The bay closes a toy rover's receiver from below and holds its four AAA cells. Datum: centre of the housing's rim plane; x along the cells, z up.

- Rim: 53.7 × 49.8 mm, wall 1.5 mm, corner radius 2 mm.
- Four 2.2 mm tapping screws come through the side walls at x = −17.05 and 16.95, z = 3.9.
- A gear motor's case stands 0.2 mm above the rim plane, within 15 mm of the centreline.
- Cells (IEC LR03, up to 10.5 × 44.5 mm) lie side by side at 11.2 mm pitch, in alternate directions.
- Contacts, 0.3 mm thick with a 0.75 mm dimple, stand at both ends; their 3.8 mm tongues must reach the housing. At the −x end are two, 21 mm wide, that each join two cells; at the +x end one such stands between two single ones, 9.8 mm wide. Springs press up to 3.8 N a cell.
- A reversed cell must not touch its plus contact.
- A cover lies at z = −12.5, with M2 screws at x = ±29.45, opened often.
- 30,000 a year.

The cover's place fixes the depth, so the bay is a shallow tray, 12.5 mm deep, open towards the cover. Its floor is 1.5 mm thick and also closes the housing.

Each contact stands on small seats 0.5 mm off the end wall, with ribs in front. The ribs reach 2.05 mm from the wall and the dimple only 1.55 mm. A cell's narrow plus tip passes the 4.2 mm gap between them; the flat end of a reversed cell stops 0.5 mm short. Slots in the floor, 4 × 0.9 mm, let the tongues through to the housing.

Four lugs rise inside the side walls, outside the motor's width, and take the screws. The cover's screws are turned often, so each end has a boss for a brass insert. The insert goes in from above onto a shoulder, so the screw pulls it home.

It is moulded in ABS and parted at its top. Core pins form the lugs' holes.

The part in CadQuery (millimetres):

```python
"""Cell bay. The brief's datum, the centre of the housing's rim plane, lies at (3.05, 0, -15.1) here."""

import math

import cadquery as cq

DRAFT, BOX_DRAFT = 1, 0.6
SCREW_PILOT = 1.75
BOX_X, BOX_W, BOX_Z, BOX_WALL, BOX_R = (-23.8, 29.9), 49.8, (-15.1, 46.5), 1.5, 2
BAY_Z, BAY_FLOOR = -27.6, -16.6
BAY_SCREWS = [(x, -11.2) for x in (-14, 20)]  # in each side wall, ahead of the gear motor and behind it
CELL_PITCH = 11.2
CONTACT_SEAT = 0.5
TONGUE_W = 3.8
KEEPER_AT, KEEPER, KEEPER_H, PIP_GAP, SPRING_GAP = 0.9, 1.15, 7.5, 4.2, 6.2  # ribs in front of the contacts
INSERT_AT = 3.4
INSERT_D = 3
INSERT_L = 4


def level(z):
    """A horizontal workplane at height z."""
    return cq.Workplane("XY", origin=(0, 0, z))


def turned(*points):
    """The solid that an outline of (radius, height) sweeps about z."""
    return cq.Workplane("XZ").polyline(points).close().revolve(360, (0, 0, 0), (0, 1, 0))


BOX_MID = sum(BOX_X) / 2
BOX_L = BOX_X[1] - BOX_X[0]
CELL_ROWS = [(i - 1.5) * CELL_PITCH for i in range(4)]
COVER_SCREWS = [(BOX_X[0] - 2.6, 0), (BOX_X[1] + 2.6, 0)]
BAY_END = BOX_L / 2 - BOX_WALL  # from the middle of the bay to an end wall
PLUS_ENDS = (-1, 1, -1, 1)  # of the cells, row by row

top, side_wall, insert_top = BOX_Z[0], BOX_W / 2 - BOX_WALL - 0.3, BAY_Z + INSERT_AT + INSERT_L

box_outline = cq.Sketch().rect(BOX_L, BOX_W).vertices().fillet(BOX_R)
part = level(top).center(BOX_MID, 0).placeSketch(box_outline).extrude(BAY_Z - top, taper=BOX_DRAFT)

# the cavity is widest at its mouth
flare = (BAY_FLOOR - BAY_Z) * math.tan(math.radians(BOX_DRAFT))
part = part.cut(
    level(BAY_Z)
    .moveTo(BOX_MID, 0)
    .rect(2 * (BAY_END + flare), 2 * (side_wall + flare))
    .extrude(BAY_FLOOR - BAY_Z, taper=BOX_DRAFT)
)
part = part.union(
    level(BAY_FLOOR)
    .pushPoints([(BOX_MID, y * CELL_PITCH) for y in (-1, 0, 1)])
    .rect(2 * (BAY_END - KEEPER_AT - KEEPER / 2), 1.2)
    .extrude(-2.9)
)  # ribs between the cells

for end, bounds in ((-1, (-2, 0, 2)), (1, (-2, -1, 1, 2))):
    off_wall = lambda gap: BOX_MID + end * (BAY_END - gap)
    gaps = [(PIP_GAP if plus == end else SPRING_GAP) / 2 for plus in PLUS_ENDS]
    edges = [-side_wall - 0.5, *[y + way * gap for y, gap in zip(CELL_ROWS, gaps) for way in (-1, 1)], side_wall + 0.5]
    # keepers hold the contacts, and hold the flat end of a reversed cell off them
    for low, high in zip(edges[::2], edges[1::2]):
        part = part.union(
            level(BAY_FLOOR)
            .moveTo(off_wall(KEEPER_AT + KEEPER / 2), (low + high) / 2)
            .rect(KEEPER, high - low)
            .extrude(-KEEPER_H, taper=BOX_DRAFT)
        )
    part = part.union(
        level(BAY_FLOOR)
        .pushPoints([(off_wall(0), y) for y in CELL_ROWS])
        .rect(2 * CONTACT_SEAT, 2)
        .extrude(-KEEPER_H, taper=BOX_DRAFT)
    )  # seats behind them
    for k in bounds:  # partitions between the contacts
        low, high = k * CELL_PITCH - 0.6 - (k == -2) * 0.6, k * CELL_PITCH + 0.6 + (k == 2) * 0.6
        part = part.union(
            level(BAY_FLOOR).moveTo(off_wall(0.5), (low + high) / 2).rect(1.6, high - low).extrude(-2.9)
        )
    part = part.cut(
        level(BAY_FLOOR)
        .pushPoints([(off_wall(CONTACT_SEAT + KEEPER_AT / 2), y) for y in CELL_ROWS])
        .rect(KEEPER_AT, TONGUE_W + 0.2)
        .extrude(BOX_WALL)
    )  # the contacts' tongues pass here

# a brass insert goes in from above, onto a shoulder
post = turned((0, BAY_Z), (3, BAY_Z), (3.22, top), (0, top))
bore = turned(
    (0, BAY_Z),
    (1.2, BAY_Z),
    (1.15, BAY_Z + INSERT_AT),
    (INSERT_D / 2, BAY_Z + INSERT_AT),
    (INSERT_D / 2, insert_top),
    (2, insert_top),
    (2.1, top),
    (0, top),
)
for x, y in COVER_SCREWS:
    part = part.union(post.translate((x, y, 0))).cut(bore.translate((x, y, 0)))

for side in (-1, 1):  # lugs inside the housing
    part = part.union(
        level(top)
        .pushPoints([(x, side * (BOX_W / 2 - BOX_WALL - 2.9)) for x, _ in BAY_SCREWS])
        .rect(4.4, 5.6)
        .extrude(6.6, taper=DRAFT)
    )
    part = part.cut(
        cq.Workplane("XZ", origin=(0, side * BOX_W / 2, 0))
        .pushPoints(BAY_SCREWS)
        .circle(SCREW_PILOT / 2)
        .extrude(side * 7.4)
    )

part = part.union(
    level(top)
    .pushPoints([(BOX_MID + end * (BAY_END - 0.7), k * CELL_PITCH) for end in (-1, 1) for k in (-1, 1)])
    .rect(1.2, 5)
    .extrude(2)
)  # pilots

result = part
```
